We need an end fitting for a carbon tube, 8 mm outside and 6 mm bore, that gives it an M4 thread on its axis. Take the tube's end face as datum. An M4 x 10 cap screw comes through a 1.5 mm metal strip and is tightened to 1.2 N m. The strip's inner face must stand 1 mm off the datum. Rubber grommets are pushed over the tube's end after the fitting is in, so nothing may stand out beyond 8 mm diameter. The bore is free for 20 mm. In flight the strip pulls on the fitting with up to 25 N along the tube. It works outdoors in dry weather. The tube may not be drilled. Four go into each product, 1,600 a year.

The tightening torque is the hard case, not the 25 N. I turn the plug from 6061-T6 and bond it with epoxy. The body is 5.9 mm in diameter, which leaves 0.05 mm all round for glue, and goes 13 mm into the tube. That gives π x 5.9 x 13 = 241 mm² of bond. At 1.2 N m the glue sees 1200 / (241 x 2.95) = 1.7 MPa, modest for epoxy.

A flange 1 mm thick stops on the tube's end and sets the strip's distance. At 7.4 mm diameter it stays inside the tube's outline, so grommets pass. The screw clamps the strip against this flange, which keeps its tension out of the glue.

Three grooves, 1.1 mm wide and 0.15 mm deep, key the epoxy. They leave 0.8 mm of wall over the thread's nominal diameter. The M4 thread runs right through, so the tap has a free exit. The epoxy, also spread under the flange, separates the aluminium from the carbon.

The model, in build123d:

```python
"""Rail plug. The strip lies on the flange at z = 0; the tube's end face, the datum, is at z = 1, and the body runs into the tube toward +z."""

from build123d import *

M4 = 4
LEAD_IN = 0.3
PLUG_D, PLUG_LENGTH, PLUG_FLANGE_D, PLUG_FLANGE_T = 5.9, 14, 7.4, 1  # the flange stops on the tube's end
PLUG_GROOVE_D, PLUG_GROOVE_W, PLUG_GROOVES = 5.6, 1.1, (4, 7, 10)  # key the epoxy


def outline(*corners):
    """A face through corners (x, y, fillet, point on the arc to the next corner); the last two may be left off."""
    edges = [Edge.make_three_point_arc(a[:2], a[3], b[:2]) if len(a) > 3 else Edge.make_line(a[:2], b[:2]) for a, b in zip(corners, corners[1:] + corners[:1])]
    with BuildSketch() as face:
        add(Face(Wire(edges)))
        for corner in corners:
            if len(corner) > 2 and corner[2]:
                fillet(face.vertices().sort_by_distance((*corner[:2], 0))[0], corner[2])
    return face.sketch


def turned(*profile):
    """The half section (radius, z) of a round piece, to revolve about Z."""
    return Plane.XZ * outline(*profile)


r = PLUG_D / 2
with BuildPart() as plug:
    revolve(turned((0, 0), (PLUG_FLANGE_D / 2, 0), (PLUG_FLANGE_D / 2, PLUG_FLANGE_T), (r, PLUG_FLANGE_T), (r, PLUG_LENGTH - LEAD_IN), (r - LEAD_IN, PLUG_LENGTH), (0, PLUG_LENGTH)), Axis.Z)
    for z in PLUG_GROOVES:
        with BuildSketch(Plane.XY.offset(z)):
            Circle(PLUG_D)
            Circle(PLUG_GROOVE_D / 2, mode=Mode.SUBTRACT)
        extrude(amount=PLUG_GROOVE_W, mode=Mode.SUBTRACT)
    Hole(M4 / 2)

result = plug.part
```
